- Turns a valve stem by 45° each time the stem is pushed up, and houses the spring that pushes it back.
- Datum: top face of a spacer, 49 mm outside, 26 mm bore; z = 0 upward.
- Stem 15.8 mm, with a hardened cross pin 4 x 24 mm. The pin's axis moves from z = -19.2 up to -4.2 mm.
- A lower cam has its tooth tips at z = -12 and four notches midway between the screws. The pin must never spin free between the cams.
- Four M5 screws on a 20 mm radius, heads on top.
- Spring 13 mm outside, upper end at z = 13, 2 to 6 N.
- A crown closes the space at z = 15.5.
- Up to 140 N on the pin if the valve sticks. Greased, about 200 landings a day.
- 200 a year.

A hardened pin slides on the cam's ramps at every landing, so the cam is 16MnCr5, turned, milled and then case hardened, with the bore ground.

Four notches lie in line with the screws, 45° from the lower cam's. Each has a ramp that faces the pin's path 25° earlier and leads it in. Ramps and notches keep one section along the radius, so plain radial milling strokes cut them.

The teeth end at z = -9.7 mm. That leaves 2.3 mm to the lower tips, less than the 4 mm pin, which can't slip through. A notch is 4.9 mm wide, and the raised pin stops about 0.6 mm short of its end, so landing doesn't jam it.

A 25.85 mm spigot centres the cam in the spacer. The 16 mm bore guides the stem and runs on into a tower that holds the spring. The tower ends at z = 15 mm, under the crown, with a 6 mm vent in its top.

CAD program (FreeCAD, mm):

```python
"""Upper cam."""

import FreeCAD as App
import Part
from FreeCAD import Vector
from math import cos, radians, tan

CLEAR = {3: 3.4, 4: 4.5, 5: 5.5, 6: 6.6, 8: 9, 10: 11}
EDGE = 0.5  # broken edge and lead-in
VALVE_D = 49
VALVE_SCREW_R = 20
VALVE_STEP = 90
PILOT_PLAY = 0.15
CAM_D = 22
CAM_BORE = 16
CAM_FLANGE = 3
CAM_STEP = 1.5
SPACER_BORE = 26
RAMP_ANGLE, RAMP_TURN, RAMP_RUN, RAMP_END = 40, 25, 6, 3.3  # a flat ramp faces along the pin's path 25 degrees before its notch, and is 37 degrees steep where the pin lands
NOTCH_R = 2.15
NOTCH_PLAY = 0.6
TOP_NOTCH = 1
UPPER_TEETH = 8.2
TOWER_H = 12
TOWER_T = 2
TOWER_VENT = 6
NOTCH_SINK = (RAMP_RUN + RAMP_END) * tan(radians(RAMP_ANGLE)) - NOTCH_R / cos(radians(RAMP_ANGLE))  # from the tooth tips to the centre of a ramp's round end


def half_section(*corners):
    """The half section of a round piece through its (radius, z) corners; a third number chamfers that corner."""
    points = []
    for before, corner, after in zip(corners[-1:] + corners[:-1], corners, corners[1:] + corners[:1]):
        here = Vector(corner[0], 0, corner[1])
        if len(corner) > 2:
            for other in (before, after):
                along = Vector(other[0], 0, other[1]) - here
                along.normalize()
                points.append(here + along * corner[2])
        else:
            points.append(here)
    return Part.Face(Part.makePolygon(points + points[:1]))


def ring_of(radius, start=0):
    """Four places on a circle."""
    return [App.Rotation(Vector(0, 0, 1), start + 90 * k).multVec(Vector(radius, 0, 0)) for k in range(4)]


def cam_ramp(face, up, angle):
    """The cut of the ramp, with its round end, that leads to the notch at that angle about z; the tooth tips lie at z = face."""
    end = Vector(0, RAMP_END, face - up * NOTCH_SINK)
    foot = end + App.Rotation(Vector(1, 0, 0), -up * RAMP_ANGLE).multVec(Vector(0, 0, -up * NOTCH_R))
    start = Vector(0, -RAMP_RUN, face)
    low = end + Vector(0, 0, up * NOTCH_R)
    corner = Vector(0, RAMP_END, face)
    ramp = Part.Wire([
        Part.LineSegment(start, foot).toShape(),
        Part.Arc(foot, end + Vector(0, NOTCH_R, 0), low).toShape(),
        Part.LineSegment(low, corner).toShape(),
        Part.LineSegment(corner, start).toShape(),
    ])
    return Part.Face(ramp).extrude(Vector(CAM_D, 0, 0)).rotated(Vector(0, 0, 0), Vector(0, 0, 1), angle - RAMP_TURN)


def cam_notch(face, up, extra, angle):
    """The cut of a notch, sunk by extra under its ramp's end."""
    centre = face - up * (NOTCH_SINK + extra)
    deep = centre - up * NOTCH_R
    d = NOTCH_R * cos(radians(45))
    left, right = -NOTCH_R, NOTCH_PLAY + NOTCH_R
    notch = Part.Wire([
        Part.LineSegment(Vector(0, left, face), Vector(0, left, centre)).toShape(),
        Part.Arc(Vector(0, left, centre), Vector(0, -d, centre - up * d), Vector(0, 0, deep)).toShape(),
        Part.LineSegment(Vector(0, 0, deep), Vector(0, NOTCH_PLAY, deep)).toShape(),
        Part.Arc(Vector(0, NOTCH_PLAY, deep), Vector(0, NOTCH_PLAY + d, centre - up * d), Vector(0, right, centre)).toShape(),
        Part.LineSegment(Vector(0, right, centre), Vector(0, right, face)).toShape(),
        Part.LineSegment(Vector(0, right, face), Vector(0, left, face)).toShape(),
    ])
    return Part.Face(notch).extrude(Vector(CAM_D, 0, 0)).rotated(Vector(0, 0, 0), Vector(0, 0, 1), angle)


step, face, top = (SPACER_BORE - PILOT_PLAY) / 2, -CAM_STEP - UPPER_TEETH, CAM_FLANGE + TOWER_H
section = half_section((CAM_BORE / 2, face), (CAM_D / 2, face), (CAM_D / 2, -CAM_STEP), (step, -CAM_STEP, EDGE), (step, 0), (VALVE_D / 2, 0, EDGE), (VALVE_D / 2, CAM_FLANGE, EDGE),
                       (CAM_D / 2, CAM_FLANGE, EDGE), (CAM_D / 2, top, EDGE), (TOWER_VENT / 2, top), (TOWER_VENT / 2, top - TOWER_T), (CAM_BORE / 2, top - TOWER_T, EDGE))
part = section.revolve(Vector(0, 0, 0), Vector(0, 0, 1), 360)
for k in range(4):
    part = part.cut(cam_notch(face, -1, TOP_NOTCH, VALVE_STEP * k))
    part = part.cut(cam_ramp(face, -1, VALVE_STEP * k))
for place in ring_of(VALVE_SCREW_R):
    part = part.cut(Part.makeCylinder(CLEAR[5] / 2, CAM_FLANGE + 2, place - Vector(0, 0, 1)))

result = part.removeSplitter()
Part.show(result)
```
